- Holds a motor drive board upright on a moving carriage and takes up its heat; 17 m/s² along x, 12 m/s² along y.
- Datum: a point on the carriage's top; x along the travel, y rearward, z up.
- M4 threads in the carriage at y 10, x −65, 4 and 65.
- The board, 160 × 100 mm, faces forward, with its middle at x 0, z 64 and its back at y −7. M3 holes on 150 × 90 mm, and a fifth in the lower row at x −22, where plugs are pushed in. A soft pad, 7 mm thick when free, lies behind its hot parts.
- A shelf lies at z 127 and wants support from below: M4 screws at y −13, x −40 and 60.
- Walls at x −105 and x 91. A fixed tray passes behind, from y 10 on and 10 mm above the carriage.
- 150 a year.

One folded sheet can be bracket, heat spreader and shelf support together. I use 2 mm aluminium, laser-cut, bent twice into a Z and anodised black. It conducts well and adds little to the moving mass.

The upright web is 181 mm long, which takes the 160 mm board and fits between the walls. Five holes take pressed-in posts that hold the board 6 mm off the web. The 7 mm pad is therefore squeezed and makes contact. The fifth post backs up the edge where plugs are pushed in.

The foot turns rearward, under the tray, and has three holes for the carriage's threads. Low screw heads fit in the 10 mm there. The top flange turns forward, over the board, and ends at y −22. Its upper face is at z 127, where the shelf rests, and it has two holes for pressed-in M4 nuts.

The part in FreeCAD (millimetres):

```python
"""X chassis. Its origin is the brief's datum, but its axes are turned: x points forward (the brief's -y), y along the travel (the brief's x)."""

import FreeCAD as App
import Part
from FreeCAD import Vector
import math

UP = Vector(0, 0, 1)
RIGHT = Vector(1, 0, 0)
CLEARANCE = {3: 3.4, 4: 4.5, 5: 5.5, 6: 6.6, 8: 9.0}
CLINCH_HOLE = 5.4
STANDOFF_HOLE = 4.2
DECK_Z = 127
SHEET = 2
COVER_SCREW_OFF = 13
CHASSIS_FOOT = 18
CHASSIS_SCREW_OFF = 10
CHASSIS_SCREWS = (-65, 4, 65)
X_CHASSIS_L = 181
X_CHASSIS_BOARD = (0, 64)
X_DECK_NUTS = (-40, 60)
BOARD_HOLES = (150, 90)
BOARD_PROP = -22  # a fifth post takes the push of the plugs along one edge


def pair(span):
    return [-span / 2, span / 2]


def drill(shape, points, way, d, depth):
    """Holes into the face that looks along way."""
    return shape.cut([Part.makeCylinder(d / 2, depth, Vector(*point), way * -1) for point in points])


def bend(start, centre, end):
    """A quarter arc from start to end."""
    out = (start - centre) + (end - centre)
    return Part.Arc(start, centre + out / math.sqrt(2), end).toShape()


def folded(foot, shelf, height, thickness, y):
    """The section of the sheet at y, in square bends; their inside radius is one thickness."""
    face = thickness / 2
    inner, outer = thickness, 2 * thickness

    def at(x, z):
        return Vector(x, y, z)

    low = at(face - outer, outer)  # centres of the two bends
    high = at(outer - face, height - outer)
    corners = [
        at(foot, 0),
        at(low.x, 0),
        at(face, low.z),
        at(face, high.z),
        at(high.x, height - thickness),
        at(shelf, height - thickness),
        at(shelf, height),
        at(high.x, height),
        at(-face, high.z),
        at(-face, low.z),
        at(low.x, thickness),
        at(foot, thickness),
    ]
    bends = {1: low, 3: high, 7: high, 9: low}
    edges = []
    for k, start in enumerate(corners):
        end = corners[(k + 1) % len(corners)]
        if k in bends:
            edges.append(bend(start, bends[k], end))
        else:
            edges.append(Part.LineSegment(start, end).toShape())
    return Part.Face(Part.Wire(edges))


def board_holes():
    return [(x, y) for x in pair(BOARD_HOLES[0]) for y in pair(BOARD_HOLES[1])] + [(BOARD_PROP, -BOARD_HOLES[1] / 2)]


length = X_CHASSIS_L
height = DECK_Z
shelf = 22
board = X_CHASSIS_BOARD
nuts = [(COVER_SCREW_OFF, y) for y in X_DECK_NUTS]

face = SHEET / 2
sheet = folded(-CHASSIS_FOOT + face, shelf, height, SHEET, -length / 2).extrude(Vector(0, length, 0))
sheet = drill(sheet, [(-CHASSIS_SCREW_OFF, y, SHEET) for y in CHASSIS_SCREWS], UP, CLEARANCE[4], SHEET)
sheet = drill(sheet, [(face, board[0] + y, board[1] + z) for y, z in board_holes()], RIGHT, STANDOFF_HOLE, SHEET)
sheet = drill(sheet, [(x, y, height) for x, y in nuts], UP, CLINCH_HOLE, SHEET)

result = sheet
Part.show(result)
```
